Four leads have to run from a servo motor's wiring ring to its rear end without touching the brake, whose armature spins beside them: three phases of 1.9 mm and a sensor lead of 1.4 mm, which needs a way of its own. Measured from the ring's rear face and the motor's axis, the brake is 60 mm across from 16 to 44 mm, the housing's bore is 73 mm, and at 60 to 67 mm the way leads through a shield's notch, 16.3 mm wide, centred 1.7 mm to one side, with its floor 30.6 mm from the axis. The ring is 1.6 mm thick and offers two 2.1 mm holes, 32.3 mm out and 3 mm either side of the middle; it gets hot, up to 150 °C, and 10,000 motors are built a year.

Between the brake at 30 mm and the wall at 36.5 mm there is room for a shallow duct and no lid. The duct spans 31.2 to 35 mm from the axis, and the housing's wall closes it: the gap left beside the brake is at most 1.5 mm, too small for a phase lead to slip out.

It has four lanes, 2.1 mm wide at the bed, with ribs of 1.3 mm between them, so the sensor lead lies apart. Four small bumps in each lane, on alternate sides, narrow it to 1.85 mm at the height of a phase lead's middle, and pinch the phase leads until resin holds them.

The duct starts 12.4 mm above the ring, on two legs, which leaves the leads room to rise and turn in. A foot with two 2 mm pegs stands on the ring. PPS with glass takes the heat, and since all lanes open outward, a plain two-plate mould makes it, parted level with the lanes' beds and through the middle of the pegs. Straight faces along the mould's pull would drag, above all in the lanes, which are 2.7 mm deep: so they have a draft of 0.5°, which thins each rib between the lanes by 0.05 mm at its top. Only the foot's seat and the pegs' ends stay square. There the moulding shrinks away from the steel, and a drafted seat would be a ridge, on which the guard could tip by 0.5°, or 0.6 mm at its far end.

The model, in CadQuery:

```python
"""Lead guard. Drawn as if it lay on X, with Z from the motor's mounting face: the wiring ring's rear face lies at Z = 113.6. Four lanes, which the housing's wall closes, pinch the leads; two legs stand on a foot that is pegged to the wiring ring."""

import cadquery as cq

LEAD_IN = 0.5
EDGE_BREAK = 0.3
HOUSING_END = 180.5
STACK_START = 40
STACK = 60
STACK_END = STACK_START + STACK
POST_H = 12
RING_T = 1.6
RING_Z = STACK_END + POST_H
RING_BACK = RING_Z + RING_T
GUARD_START = 126
GUARD_END = HOUSING_END
GUARD_FLOOR, GUARD_TOP, GUARD_RIB, GUARD_LEAD_IN = (31.2, 32.3), 35, 1.3, 0.6
GUARD_DRAFT = 0.5
LANE_PITCH = 3.4
LANE_PINCH = 0.27  # at the bed; the draft leaves 0.25 at the height of a phase lead's middle
PINCHES = 4
GUARD_FOOT = (30, 8.8, 1.5)
GUARD_PEG_D = 2
GUARD_PEG_Y = 3
LANES = {name: (k - 2) * LANE_PITCH for k, name in enumerate(("sensor", "W", "U", "V"))}
GUARD_PEGS = [(GUARD_FLOOR[1], side * GUARD_PEG_Y) for side in (-1, 1)]
GUARD_W, GUARD_MIDDLE = len(LANES) * LANE_PITCH + GUARD_RIB, sum(LANES.values()) / len(LANES)


def level(z):
    return cq.Workplane("XY", origin=(0, 0, z))


(floor, bed), (foot_x, foot_w, foot_t) = GUARD_FLOOR, GUARD_FOOT


def parting():
    # the mould's parting, level with the lanes' beds, halves the pegs
    return cq.Workplane("YZ", origin=(bed, 0, 0))


def drafted(y, width, start, end, inner):
    outer_half = parting().moveTo(y, (start + end) / 2).rect(width, end - start).extrude(GUARD_TOP - bed, taper=GUARD_DRAFT)
    inner_half = parting().moveTo(y, (start + end) / 2).rect(width, end - start).extrude(inner - bed, taper=GUARD_DRAFT)
    return outer_half.union(inner_half)


# Duct, legs and foot are drafted both ways from the parting: middle, width, two ends and inner face of each
guard = drafted(GUARD_MIDDLE, GUARD_W, GUARD_START, GUARD_END, floor)
for side in (-1, 1):
    guard = guard.union(drafted(side * LANE_PITCH / 2, GUARD_RIB, RING_BACK, GUARD_START + 1, floor))
guard = guard.union(drafted(0, foot_w, RING_BACK - 1, RING_BACK + foot_t, foot_x))

# The foot's seat is cut square, so that the guard stands upright on the ring
guard = guard.cut(level(RING_BACK).rect(100, 100).extrude(-5))
guard = guard.edges(cq.selectors.NearestToPointSelector((floor, GUARD_MIDDLE, GUARD_END))).chamfer(GUARD_LEAD_IN)

lane, span = LANE_PITCH - GUARD_RIB, GUARD_END - GUARD_START
guard = guard.cut(
    parting()
    .pushPoints([(y, GUARD_START + span / 2) for y in LANES.values()])
    .rect(lane, span + 2)
    .extrude(GUARD_TOP - bed, taper=-GUARD_DRAFT)
)

# Each lane has its pinching ribs at the same places, on alternate sides
guard = guard.union(
    parting()
    .pushPoints([
        (y + (-1) ** k * (lane / 2 + 0.75 - LANE_PINCH), GUARD_START + (k + 0.5) / PINCHES * span)
        for y in LANES.values()
        for k in range(PINCHES)
    ])
    .circle(0.75)
    .extrude(GUARD_TOP - bed, taper=GUARD_DRAFT)
)

guard = guard.union(level(RING_BACK).pushPoints(GUARD_PEGS).circle(GUARD_PEG_D / 2).extrude(-(RING_T + LEAD_IN)))
guard = guard.edges("<Z").chamfer(EDGE_BREAK)

result = guard
```
